These are the pale fields of a chessboard on which a robot and a pupil play. One board has 32 of them, so 64 a year.

They are laid with as many dark ones on a flat plywood panel, at 55 mm pitch both ways, edge to edge. The finished surface must lie 3 mm above the panel, flush with the border round it and with a ledge behind it.

Switches under the panel sense a magnet in each man's base, so nothing magnetic may come between. Men slide on felt, and the robot sets them down from above with a few newtons.

The classroom is heated in winter and damp in summer. The board has to stay flat, and the fields must neither push each other up nor open wide gaps.

Damp decides the material. A solid maple field could swell by around 1% across the grain, about 0.5 mm each, and eight in a row would push each other off the panel. Plywood moves as little as the panel under it. It is also invisible to the magnets.

Sheet 3 mm thick gives the wanted surface height directly. Each tile is cut 54.9 mm square, which leaves a glue line of 0.1 mm at the 55 mm pitch. The corners stay sharp, because four of them meet at every crossing and a radius would show as a hole.

With 64 alike a year, a laser cuts them from a sheet to one size, with no sanding to fit. Paint gives the pale field its warm colour and lets the felt slide.

The part in CadQuery (millimetres):

```python
"""Light square."""

import cadquery as cq

SQUARE = 55
VENEER = 3
GLUE_LINE = 0.1

TILE = SQUARE - GLUE_LINE

result = cq.Workplane("XY").rect(TILE, TILE).extrude(VENEER)
```
